Cover for a satellite positioning receiver on top of an outdoor rover; one a year.

The receiver is stuck to a flat lid. Measured from its centre on the lid's surface, its base is 22 mm across and 20 mm along and 3.5 mm high, with an 18 mm square antenna on it up to 6.5 mm. The lid has two 2.4 mm holes, 17 mm to the left and right of that centre, reached from underneath. The lid is 2 mm thick. The receiver's lead goes down through a 12 mm hole in the lid, under the receiver's centre, so the cover needs no opening for it.

The antenna looks straight up, so the cover must let radio through. Rain should run off. Stay within 30 mm of the centre, as other equipment stands behind. Nothing heavy rests on the cover.

Radio has to pass, so metal is out. PLA lets the signal through and prints well as a small dome. A hemisphere of 23.5 mm radius sheds rain and stays inside the 30 mm allowed.

It prints standing on its rim. A round inner ceiling would need support near the top, so the room inside is a cone with 45 degree flanks, closed by a flat 6 mm across. At the lid the room is 42 mm wide, and the receiver's corners reach only 15 mm from the centre.

Two 7 mm bosses stand over the lid's holes and take tapping screws from below, which leaves no hole in the outer skin. Their inner sides are 13.5 mm from the centre, 2.5 mm clear of the receiver's base. From 4 mm up they merge with the cone's wall, which ties them to the shell.

The model, in CadQuery:

```python
"""Dome."""

import cadquery as cq

SMALL_PILOT = 1.75
DOME_Y, DOME_R, DOME_PITCH = 8, 23.5, 34
DOME_HOLES = [(s * DOME_PITCH / 2, DOME_Y) for s in (-1, 1)]


def rods(d, zs, places=((0, 0),)):
    return (
        cq.Workplane("XY", origin=(0, 0, min(zs)))
        .pushPoints(places)
        .circle(d / 2)
        .extrude(abs(zs[1] - zs[0]))
    )


def turned(points):
    """A section of (radius, z) points, revolved about z."""
    return cq.Workplane("XZ").polyline(points).close().revolve(360, (0, 0), (0, 1))


holes = [(x, y - DOME_Y) for x, y in DOME_HOLES]
dome = cq.Workplane("XY").sphere(DOME_R, angle1=0)
# a pointed room that prints without support, and two screw bosses
dome = (
    dome.cut(turned([(0, 0), (DOME_R - 2.4, 0), (DOME_R - 3, 4), (3, DOME_R - 2), (0, DOME_R - 2)]))
    .union(rods(7, (0, 11), holes))
    .cut(rods(SMALL_PILOT, (0, 8.5), holes))
)

result = dome
```
